One side of a 40 kg rack chiller is closed by this panel, which also takes the pull of a front handle (200 N forwards) and the lift of a side grip (210 N). From its lower rear corner, y forwards and z up, threaded M4 holes wait behind it in the base (y 60, 272, 508; z 19), rear panel (y 9; z 42, 159, 276) and tray (y 184, 463; z 241). The top cover's skirt lies on its outer face, with M4 screws at y 35, 272, 509, z 302.5; the cover's inner bend starts at z 307.3. The front panel's back is at y 545.8. Through it come four M4 ear screws, 9.3 inboard of the outer face at z 40, 68, 242 and 270, which need threads here, and handle screw heads of 9.5 at z 95 and 215. Against the same back stand the base's rim, up to z 26, and the tray's front wall, which begins 18.3 inboard of the outer face, from z 229 up. The grip's body is 92 x 32, at y 188, z 144.5. Needed: 1,500 a year.

The handle's pull has to enter this sheet at its front edge, so that edge is folded into a 17 mm lip behind the front panel. The ear screws thread into it. The two stretches of lip that hold them are 115 long together, so the bend sees 200 × 8.7 / (115 × 1.21² / 6) = 62 MPa, which plain 1.21 mm steel DC01 stands.

Handle screw heads stand where the lip would lie, so it is interrupted for 30 at each.

Seven extruded collars, 1.3 high, give the ear and cover screws enough thread. The other eight holes are 4.5 clearance.

The grip's window is 0.25 larger all round than its body. Lifting bears on its 92 mm edge at about 2 MPa.

The top edge ends at 307.3, where the cover's bend begins, so the cover sits down fully. The panel is punched, folded and powder-coated.

The model, in OpenSCAD:

```openscad
// Right panel. y and z start at its lower rear corner, x at the chiller's middle.

$fn = 96;

WIDTH = 435;
DEPTH = 547;
HEIGHT = 310;
T = 1.21;
T_EAR = 2.66;
BEND = 1.5;
K = BEND + T;
X_SIDE = WIDTH / 2 - T;  // the panel's outer face; X_FRAME is its inner face
X_FRAME = WIDTH / 2 - 2 * T;
Y_INSIDE = DEPTH - T;
Z_TOP = HEIGHT - T;
SKIRT = 14;
RIM = 26;
LIP = 17;
COLLAR = 1.3;
CLEAR_M4 = 4.5;
Z_COVER_SCREWS = 302.5;
Z_BASE_SCREWS = 19;
X_HANDLE = 207;
Z_HANDLE = 155;
HANDLE_SPAN = 120;
EAR_HOLES = [87, 115];  // the ears' screws from the face's middle
LIP_NOTCH = 30;  // room in the lips for the handles' screws
Y_GRIP = 188;
Z_GRIP = 144.5;
GRIP_POCKET = [92, 32, 22];
GRIP_PLAY = 0.25;
eps = 0.01;

// Screw places, as [y, z] on the side and [x, z] on the front
COVER_SIDE = [for (y = [35, 272, 509]) [y, Z_COVER_SCREWS]];
SIDE_REAR = [for (z = [42, 159, 276]) [9, z]];
SIDE_BASE = [for (y = [60, 272, 508]) [y, Z_BASE_SCREWS]];
SIDE_TRAY = [for (y = [184, 463]) [y, 241]];
EAR_SCREWS = [for (z = EAR_HOLES, k = [1, -1]) [X_HANDLE, Z_HANDLE + k * z]];  // through ear and front panel into the side's lip

notches = [for (k = [-1, 1], j = [-1, 1]) Z_HANDLE + (k * HANDLE_SPAN + j * LIP_NOTCH) / 2];
ends = concat([RIM + 1], notches, [HEIGHT - SKIRT - 4]);

// Places on the front, looking out along y
module front(places, y = DEPTH) {
    for (p = places)
        translate([p[0], y, p[1]]) rotate([-90, 0, 0]) children();
}

// Places on the side, looking out along x
module side(places, x = X_SIDE) {
    for (p = places)
        translate([x, p[0], p[1]]) rotate([0, 90, 0]) children();
}

function arc(r, from, to, steps = 24) =
    [for (i = [0 : steps])
        let (a = from + (to - from) * i / steps)
        [-K + r * cos(a), -K + r * sin(a)]];

// A right-angle bend and its leg, with the sharp outer corner at the origin
module flange(height, length) {
    linear_extrude(length)
        polygon(concat(
            [[0, -K - eps]],
            arc(K, 0, 90),
            [[-height, 0], [-height, -T]],
            arc(BEND, 90, 0),
            [[-T, -K - eps]]
        ));
}

module pierce(d) {
    cylinder(d = d, h = 14, center = true);
}

// An extruded M4 collar on the far face of a sheet, which lies depth under the screw's head
module collar(depth) {
    translate([0, 0, -depth - COLLAR])
        cylinder(d = 4 + T, h = COLLAR + eps);
}

difference() {
    union() {
        translate([X_FRAME, 0, 0])
            cube([T, Y_INSIDE - K, Z_TOP - BEND]);

        // the lip leads the loads of ear and handle into the side
        for (i = [0 : 2 : len(ends) - 2])
            translate([X_SIDE, Y_INSIDE, ends[i]])
                flange(LIP, ends[i + 1] - ends[i]);

        side(COVER_SIDE, WIDTH / 2) collar(2 * T);
        front(EAR_SCREWS, DEPTH + T_EAR) collar(T_EAR + 2 * T);
    }

    side(COVER_SIDE, WIDTH / 2) pierce(4);
    front(EAR_SCREWS, DEPTH + T_EAR) pierce(4);
    side(concat(SIDE_REAR, SIDE_BASE, SIDE_TRAY)) pierce(CLEAR_M4);

    // window for the grip
    translate([X_SIDE, Y_GRIP, Z_GRIP])
        cube([8, GRIP_POCKET[0] + 2 * GRIP_PLAY, GRIP_POCKET[1] + 2 * GRIP_PLAY], center = true);
}
```
